This is the top half of a toy quadcopter's structure, closing four arms and gear housings from above; 100,000 are needed a year. From the body's centre at the joint with the lower half, the arms run out at 45 degrees to rotor axes at radius 101.8 mm. Screws of 1.4 mm come up at radii 30 and 78 mm, and a separate canopy rests 2.5 mm above the joint. Each motor, 7 mm across, stands 10.97 mm inboard of its rotor with its top at 12.4 mm; it sheds 2 W and must not lift. It sits in a carrier whose 1 mm ear lies between the two halves at the 78 mm screw. The carrier's two lugs, 1 mm inboard of the rotor and 9.6 to 11.7 mm to each side, have their tops at the joint and must be held down; its shaft tube, 5.8 mm across, rises to 8.4 mm. A propeller stem of 5.2 mm turns in the lid, down to 9.8 mm. On each lid, 6 mm up, sits a guard with a 1.4 mm screw 13.2 mm outboard of the rotor and two hooks, 3.6 x 2.2 mm, which enter 4.9 mm outboard and 8.9 mm to each side, then slide 1.3 mm inboard. Each rotor lifts 0.37 N; the 110 g craft falls 1.5 m.

One ABS moulding with 0.9 mm walls makes the arm roofs, lids and motor towers, so no joint crosses an arm between its lid and the body. Flight loads are small: 0.37 N at the rotor gives about 27 N mm where the arm leaves the body, at radius 29 mm. The ridged roof, 9 mm high there and 5 mm at the lid, is there for falls.

Each tower is 13 mm across at the top. Four windows cool the motor and run out through the tower's top edge, so the mould forms them without slides. Two ribs end 0.2 mm above the can and trap it, leaving its end cap free for the leads.

The stem turns in a 6 mm hole, with 0.4 mm all round. Slots in the lid admit the guard's hooks, and pads beneath give them 1.45 mm to grip. A 4 mm wide bridge ties the two side cheeks together and carries melt to them. The screws cut into 3.2 mm bosses with drafted pilots.

The part in FreeCAD (millimetres):

```python
"""Upper frame."""

import math

import FreeCAD as App
import Part
from FreeCAD import Vector

ROTOR_SQUARE = 144
ARM_LENGTH = ROTOR_SQUARE / math.sqrt(2)
ARMS = [(45, "CW", -50.5), (135, "CCW", 50.5), (225, "CW", -44), (315, "CCW", 54)]
WALL = 0.9
DRAFT = 0.6
RIB = 0.9
CLEAR_D = 1.6
BOSS_D = 3.2
PILOT_TIP_D = 1
ROOT_SCREW_R, POD_SCREW_R, EAR_THICK = 30, 78, 1  # the pod's screw shuts it, and clamps the motor carrier's ear between the frames
ARM_SCREWS = [(ROOT_SCREW_R, 0), (POD_SCREW_R, -EAR_THICK)]  # r, top of the well
BODY_PLAN = [(-47.5, 0), (-46.9, 7), (-45, 13.5), (-41.5, 17.3), (-36, 19.2), (-24, 20.2), (-10, 20.9), (10, 20.9),
             (24, 20), (33, 19), (38.5, 17.5), (41, 14), (41.8, 8.5)]
TAIL_X = 45.5
BODY_LEAN = [(0, 0), (7, 0.4), (14.5, 2.5), (23, 2.8)]  # height, and how far the side has leant in there
SHOULDER_Y = 18.6
ROOF = [(-48, 6.5, (4.6, 5.4), (5.7, 4.8), 3.4), (-36, 13.8, (5.8, 11.5), (9.4, 8.4), 6.1),
        (-24, 18.4, (6.6, 16.6), (12, 11.3), 9.4), (-12, 20.3, (7, 19.2), (12.9, 13.5), 11.7),
        (0, 20.4, (7, 19.3), (12.9, 14.7), 12.6), (12, 19.2, (6.9, 18.1), (12.1, 14.6), 12.3),
        (24, 16.3, (6.8, 15.5), (10.5, 13.3), 10.7), (36, 12.3, (6.5, 11.8), (8.2, 10.7), 7.4),
        (48, 6.8, (5.2, 6.6), (6.4, 5.9), 3.2)]
CANOPY_Z = 2.5
CHEEK_LENGTH = 20.4
CHEEK_Y = 16
CHEEK_CORNER = 2.2
BAND_LENGTH, BAND_Y, BAND_Z = 18, 21.2, 5.3  # the raised band along the foot of each cheek
BRIDGE = [(6, 17.6), (13, 12.4), (15.9, 12.4), (15.95, 13), (17.2, 12.7), (18.7, 11.2), (16.5, 10.7), (12.4, 10.7), (5.4, 15.8)]
BRIDGE_WIDTH = 4
ARM_ROWS = [(17, 8.8, 10), (92, 6.6, 4)]
EAVE_Z = 1.5
SLOT_FROM, SLOT_TO, SLOT_WIDTH, SLOT_PITCH, SLOTS = (38.2, 5.7), (40.3, 2.6), 1.3, 3.6, 3
VENT_PANEL, VENT_SINK = [(36, 6.8), (39.4, 1.4), (49.8, 1.4), (46.4, 6.8)], 0.25
POD_SEAM = [(16.3, 0), (15, 4.4), (11.3, 8.8), (6, 12.1), (0, 13.1), (-5.5, 11.8), (-10.5, 9.5), (-15.5, 7.6), (-21.5, 6.1)]
POD_TOP_Z = 6
POD_LID = [(0, POD_SEAM),
           (3.4, [(16.1, 0), (14.8, 4.3), (11.1, 8.6), (5.9, 11.9), (0, 12.9), (-5.3, 11.5), (-9.5, 9.2), (-13, 6.5), (-15.4, 3.5)]),
           (POD_TOP_Z, [(15.3, 0), (14, 4), (10.5, 8), (5.6, 11.2), (0, 12.1), (-4.9, 10.8), (-8.5, 8.1), (-11.2, 5.7), (-13.3, 3.2)])]
TOWER_X, TOWER_D, TOWER_TOP, TOWER_DRAFT = -12, 13, 15.5, 1.5
TOWER_FOOT_D, TOWER_FOOT_RISE, TOWER_FOOT_HALF = 15.8, 0.4, 6.3  # the step that blends a tower into its arm's roof
STOP_R, STOP_ANGLE, STOP_GAP = 2.4, 45, 0.2  # two ribs in the tower trap the motor's rim, and leave its leads room to turn
WINDOW_WIDTH, WINDOW_SILL, WINDOW_REACH = 3.6, 8.6, 4.5
OUTER_SILL = 11.4  # of the window that faces the shaft
SHAFT_BOSS = [(7.9, 5.5), (7.6, 6.9), (5.8, 7.4), (5.4, 10.2), (5, 10.6)]  # radius, height
SHAFT_BOSS_ROOM = [(7, 4), (6.8, 6.1), (4.9, 6.6), (4.5, 9.7)]
STEM_HOLE_D = 6
POD_HOLES, POD_HOLE_D = [(1, 10), (-4.2, 8.6)], 2
GUARD_EYE_X = 13.2
GUARD_POST = (5.2, 9.3)
CLAW_X = (1.8, 5.4)
CLAW_Y = (7.8, 10)
CLAW_SLIDE = 1.3
CLAW_PAD = 1.5
CLAW_PLAY = 0.1
MODULE = 0.3
PINION_TEETH = 9
GEAR_TEETH = 64
CENTRE_PLAY = 0.02  # long teeth: the contact ratio is 1.34, and 1.08 with the centres 0.13 further apart
MOTOR_X = -MODULE * (PINION_TEETH + GEAR_TEETH) / 2 - CENTRE_PLAY
MOTOR_LENGTH = 20
MOTOR_Z = -7.6
MOTOR_TOP = MOTOR_Z + MOTOR_LENGTH
LUG_X = -1
LUG_T = (9.6, 11.7)
Z_AXIS = Vector(0, 0, 1)


def tan(degrees):
    return math.tan(math.radians(degrees))


def both_sides(half):
    """A half outline that starts on the centre line, with its mirror image before it."""
    return [(x, -y) for x, y in half[:0:-1]] + list(half)


def mitres(points):
    """For each corner of a closed outline, the step that moves both of its sides in by 1."""
    sides = [Vector(*b) - Vector(*a) for a, b in zip(points, points[1:] + points[:1])]
    sense = math.copysign(1, sum(Vector(*p).cross(s).z for p, s in zip(points, sides)))
    normals = [Vector(-s.y, s.x, 0).normalize() * sense for s in sides]
    return [(a + b) * (1 / (1 + a.dot(b))) for a, b in zip(normals[-1:] + normals, normals)]


def moved_in(points, inset):
    return [(x + m.x * inset, y + m.y * inset) for (x, y), m in zip(points, mitres(points))]


def closed(points):
    """A closed wire of straight lines through 3D points."""
    return Part.makePolygon([*points, points[0]])


def stacked(levels, wall=0.0, pointed=False):
    """A solid through level outlines (z, points), from the seam on; with wall, the room in it, open at the seam."""
    ins = [mitres(points) for _, points in levels]
    curved = len(levels[0][1]) - pointed
    first = levels[0][1][:curved]
    run = [0.0]
    for a, b in zip(first, first[1:]):
        run.append(run[-1] + math.dist(a, b))

    def lean(k, i):
        (z0, a), (z1, b) = levels[k], levels[k + 1]
        return (Vector(*b[i]) - Vector(*a[i])).dot((ins[k][i] + ins[k + 1][i]).normalize()) / (z1 - z0)

    def corner(k, i):
        z, points = levels[k]
        if not wall:
            return Vector(*points[i], z)
        if k == 0:
            step = Vector(wall * math.hypot(1, lean(0, i)) - lean(0, i) / 2, -0.5, 0)
        else:
            a = Vector(1, -lean(k - 1, i), 0).normalize()
            b = Vector(1, -lean(k, i), 0).normalize() if k < len(levels) - 1 else Vector(0, -1, 0)
            step = (a + b) * (wall / (1 + a.dot(b)))
        return Vector(*points[i], z + step.y) + ins[k][i] * step.x

    wires = []
    for k in range(len(levels)):
        ring = [corner(k, i) for i in range(len(levels[k][1]))]
        straight = ring[curved - 1:] + ring[:1]
        curve = Part.BSplineCurve()
        curve.interpolate(Points=ring[:curved], Parameters=run)
        wires.append(Part.Wire([curve.toShape(), *(Part.makeLine(a, b) for a, b in zip(straight, straight[1:]))]))
    return Part.makeLoft(wires, True, True)


def post(d, z0, z1, at=(0, 0), draft=DRAFT):
    """A round boss, or the pin that cores a hole: d across at its tip z1, and widening toward its root z0."""
    height = abs(z1 - z0)
    root, way = Vector(*at, z0), Vector(0, 0, z1 - z0)
    if not draft:
        return Part.makeCylinder(d / 2, height, root, way)
    return Part.makeCone(d / 2 + height * tan(draft), d / 2, height, root, way)


def rib(x0, x1, y0, y1, z0, z1):
    """A drafted rib: these sizes at its tip z1, and thickening toward its root z0."""
    wires = []
    for z, g in ((z1, 0), (z0, abs(z1 - z0) * tan(DRAFT))):
        wires.append(closed([Vector(x0 - g, y0 - g, z), Vector(x1 + g, y0 - g, z),
                             Vector(x1 + g, y1 + g, z), Vector(x0 - g, y1 + g, z)]))
    return Part.makeLoft(wires, True, True)


def turned(profile):
    """A solid of revolution about z from (radius, height) points."""
    return Part.Face(closed([Vector(r, 0, z) for r, z in profile])).revolve(Vector(), Z_AXIS, 360)


def prism(points, z0, z1):
    return Part.Face(closed([Vector(x, y, z0) for x, y in points])).extrude(Vector(0, 0, z1 - z0))


def rounded_rectangle(xs, ys, corner, z):
    (x0, x1), (y0, y1) = xs, ys
    centres = [(x1 - corner, y1 - corner, 0), (x0 + corner, y1 - corner, 90),
               (x0 + corner, y0 + corner, 180), (x1 - corner, y0 + corner, 270)]
    arcs = [[Vector(x + corner * math.cos(math.radians(start + a)), y + corner * math.sin(math.radians(start + a)), z)
             for a in (0, 45, 90)] for x, y, start in centres]
    edges = []
    for arc, after in zip(arcs, arcs[1:] + arcs[:1]):
        edges += [Part.Arc(*arc).toShape(), Part.makeLine(arc[2], after[0])]
    return Part.Wire(edges)


def opening(xs, ys, z0, z1, corner=0.4):
    """An upright hole with round corners between these x and these y."""
    return Part.Face(rounded_rectangle(xs, ys, corner, z0)).extrude(Vector(0, 0, z1 - z0))


def slot(a, b, width, height):
    """An upright slot with round ends about a and b."""
    along = (b - a).normalize() * (width / 2)
    across = Vector(-along.y, along.x, 0)
    outline = Part.Wire([Part.makeLine(a - across, b - across),
                         Part.Arc(b - across, b + along, b + across).toShape(),
                         Part.makeLine(b + across, a + across),
                         Part.Arc(a + across, a - along, a - across).toShape()])
    return Part.Face(outline).extrude(Vector(0, 0, height))


def left_and_right(*shapes):
    return [*shapes, *(shape.mirror(Vector(), Vector(0, 1, 0)) for shape in shapes)]


def on_arms(*shapes):
    return [shape.rotated(Vector(), Z_AXIS, angle) for angle, _, _ in ARMS for shape in shapes]


def on_pod(*shapes):
    return [shape.translated(Vector(ARM_LENGTH, 0, 0)) for shape in shapes]


def pair(x, y):
    return [(x, y), (x, -y)]


def roof(wall=0.0):
    """The canopy's faceted top, wider and longer than the body."""
    wires = []
    for k, (x, crown, upper, lower, shoulder) in enumerate(ROOF):
        before, after = ROOF[max(k - 1, 0)], ROOF[min(k + 1, len(ROOF) - 1)]
        fall = (after[2][1] - before[2][1]) / (after[0] - before[0])
        bevel = (upper[1] - lower[1]) / (lower[0] - upper[0])
        flank = (lower[1] - shoulder) / (SHOULDER_Y - lower[0])
        eave = (SHOULDER_Y + 4, shoulder - 4 * flank)
        top, middle, side = (wall * math.hypot(1, fall, slope) for slope in (0.1, bevel * 0.8, flank))
        half = [(upper[0] - wall * 0.2, upper[1] - middle + wall * 0.1), (lower[0], lower[1] - middle),
                (eave[0], eave[1] - side), (eave[0], -4 - wall)]
        points = [Vector(x, y, z) for y, z in half + [(-y, z) for y, z in half[::-1]]]
        arc = Part.Arc(points[-1], Vector(x, 0, crown - top), points[0]).toShape()
        wires.append(Part.Wire([arc, *Part.makePolygon(points).Edges]))
    return Part.makeLoft(wires, True, False, False, 8)


def body_sides(wall=0.0):
    outline = both_sides(BODY_PLAN) + [(TAIL_X, 0)]
    return stacked([(z, moved_in(outline, lean)) for z, lean in BODY_LEAN], wall, pointed=True)


def body(wall=0.0):
    return body_sides(wall).common(roof(wall))


def arm_at(r):
    """Half width and ridge height of an arm."""
    (r0, *root), (r1, *end) = ARM_ROWS
    return [a + (b - a) * (r - r0) / (r1 - r0) for a, b in zip(root, end)]


def arm(wall=0.0):
    """An arm's roof."""
    wires = []
    for r in (ARM_ROWS[0][0] - wall, ARM_ROWS[1][0] + wall):
        half, ridge = arm_at(r)
        past = -(wall + 0.3) if wall > 0 else 0
        points = [(half, past), (half - 0.05, EAVE_Z), (0, ridge), (0.05 - half, EAVE_Z), (-half, past)]
        wires.append(closed([Vector(r, y, z) for y, z in moved_in(points, wall)]))
    return Part.makeLoft(wires, True, True)


def pod(wall=0.0):
    return stacked([(z, both_sides(half)) for z, half in POD_LID], wall)


def tower(wall=0.0):
    r, top, foot = TOWER_D / 2 - wall, TOWER_TOP - wall, 1 - 1.2 * wall
    edge = 0.4 - wall / 4
    profile = [(0, foot), (r + (top - foot) * tan(TOWER_DRAFT), foot), (r, top - edge), (r - edge, top), (0, top)]
    return turned(profile).translated(Vector(TOWER_X, 0, 0))


def cheeks():
    """The patch of each side that belongs to the upper frame."""
    wires = []
    for z, inset in ((1, 0), (17, 16 * tan(DRAFT))):
        x = CHEEK_LENGTH / 2 - inset
        wires.append(rounded_rectangle((-x, x), (CHEEK_Y + inset, CHEEK_Y + 10 - inset), CHEEK_CORNER - inset, z))
    return left_and_right(Part.makeLoft(wires, True, True))


def vent_panels(margin=0.0):
    return [prism(moved_in([(r, side * t) for r, t in VENT_PANEL], -margin), 0.5, 12) for side in (1, -1)]


def lid_outside():
    """A pod's lid with its tower, windows, shaft boss and holes, about the rotor's axis."""
    boss = turned([(0, SHAFT_BOSS[0][1]), *SHAFT_BOSS, (0, SHAFT_BOSS[-1][1])])
    lid = pod().fuse([tower(), boss]).removeSplitter()
    windows = []
    for angle in (0, 90, 180, 270):
        sill, half = WINDOW_SILL if angle else OUTER_SILL, WINDOW_WIDTH / 2
        points = [(0.2 - half, sill), (half - 0.2, sill), (half + 0.1, TOWER_TOP + 1), (-half - 0.1, TOWER_TOP + 1)]
        window = Part.Face(closed([Vector(WINDOW_REACH, y, z) for y, z in points])).extrude(Vector(3, 0, 0))
        corners = [e for e in window.Edges if abs(e.CenterOfMass.z - sill) < 0.01 and abs(e.CenterOfMass.y) > 1]
        window = window.makeFillet(1.1, corners)
        windows.append(window.rotated(Vector(), Z_AXIS, angle).translated(Vector(TOWER_X, 0, 0)))
    return lid.cut(windows).cut(lid_holes())


def lid_holes():
    top = POD_TOP_Z + 0.5
    holes = [post(STEM_HOLE_D, SHAFT_BOSS[-1][1] + 1, SHAFT_BOSS_ROOM[-1][1] - 0.5, draft=0),
             post(CLEAR_D, top, POD_TOP_Z - WALL, (GUARD_EYE_X, 0), 0),
             post(CLEAR_D, 0, POD_TOP_Z - WALL, (GUARD_EYE_X, 0))]
    holes += left_and_right(opening((CLAW_X[0] + CLAW_SLIDE - 1.5 * CLAW_PLAY, CLAW_X[1] + CLAW_SLIDE + CLAW_PLAY),
                                    (CLAW_Y[0] - CLAW_PLAY, CLAW_Y[1] + CLAW_PLAY), POD_TOP_Z - 2, top))
    return holes + [post(POD_HOLE_D, top, POD_TOP_Z - 2, at, 0) for hole in POD_HOLES for at in pair(*hole)]


def tower_foot():
    r = ARM_LENGTH + TOWER_X
    foot = post(TOWER_FOOT_D, 1, POD_TOP_Z, (r, 0))
    foot = foot.common(rib(r - TOWER_FOOT_D, r - TOWER_D / 4, -TOWER_FOOT_HALF, TOWER_FOOT_HALF, 1, POD_TOP_Z))
    foot = foot.common(arm().translated(Vector(0, 0, TOWER_FOOT_RISE)))
    return foot.cut(on_pod(tower(WALL / 2)))


def upper_limb(wall=0.0):
    """One arm's roof and its pod's lid."""
    sunk = arm(wall + VENT_SINK)
    limb = arm(wall).cut([panel.cut(sunk) for panel in vent_panels(0.6 if wall else 0)])
    if wall:
        boss = turned([(0, SHAFT_BOSS_ROOM[0][1]), *SHAFT_BOSS_ROOM, (0, SHAFT_BOSS_ROOM[-1][1])])
        return limb.fuse(on_pod(pod(wall), tower(wall), boss)).removeSplitter()
    limb = limb.fuse([*on_pod(lid_outside()), *tower_foot().Solids]).removeSplitter()
    (r0, t0), (r1, t1) = SLOT_FROM, SLOT_TO
    slots = []
    for k in range(SLOTS):
        for side in (1, -1):
            slots.append(slot(Vector(r0 + k * SLOT_PITCH, side * t0, 1), Vector(r1 + k * SLOT_PITCH, side * t1, 1), SLOT_WIDTH, 10))
    return limb.cut(slots)


def upper_outside():
    band = Part.makeBox(120, 60, 2 * CANOPY_Z, Vector(-60, -30, -CANOPY_Z)).fuse(cheeks()).common(body())
    ribs = left_and_right(rib(-BAND_LENGTH / 2, BAND_LENGTH / 2, SHOULDER_Y, BAND_Y, 0, BAND_Z))
    return band.fuse(ribs).removeSplitter().fuse(on_arms(upper_limb())).removeSplitter()


def upper_room():
    return body(WALL).fuse(on_arms(upper_limb(WALL))).removeSplitter()


def upper_bosses():
    """What hangs inside one arm and lid: screw bosses, pads for the guard's claws, ribs on the carrier's lugs and stops over the motor."""
    lid = post(BOSS_D + 0.2, POD_TOP_Z, 0, (GUARD_EYE_X, 0)).fuse([
        rib(GUARD_EYE_X + 1, GUARD_EYE_X + 4, -1.2, 1.2, POD_TOP_Z, 0),
        *left_and_right(rib(CLAW_X[0] - 0.6, GUARD_POST[0], CLAW_Y[0] - 1, 14, POD_TOP_Z, POD_TOP_Z - CLAW_PAD + CLAW_PLAY / 2),
                        rib(LUG_X - RIB / 2, LUG_X + RIB / 2, LUG_T[0] + 0.4, 14, POD_TOP_Z, 0))])
    lid = lid.common(pod(WALL / 2)).cut(lid_holes())

    stop = rib(STOP_R, TOWER_D / 2, -RIB / 2, RIB / 2, TOWER_TOP, MOTOR_TOP + STOP_GAP)
    hanging = lid.Solids
    for side in (1, -1):
        placed = stop.rotated(Vector(), Z_AXIS, side * STOP_ANGLE).translated(Vector(MOTOR_X, 0, 0))
        hanging += placed.common(tower(WALL / 2)).Solids

    bosses = []
    for r, _ in ARM_SCREWS:
        boss = post(BOSS_D, 12, 0, (r, 0)).cut(post(PILOT_TIP_D, 0, arm_at(r)[1] - 1.3, (r, 0)))
        bosses += boss.common(arm(WALL / 2)).Solids
    return bosses + on_pod(*hanging)


def bridge():
    points = BRIDGE + [(-y, z) for y, z in BRIDGE[::-1]]
    return Part.Face(closed([Vector(-BRIDGE_WIDTH / 2, y, z) for y, z in points])).extrude(Vector(BRIDGE_WIDTH, 0, 0))


part = upper_outside().cut(upper_room())
result = part.fuse([*on_arms(*upper_bosses()), bridge()]).removeSplitter()
Part.show(result)
```
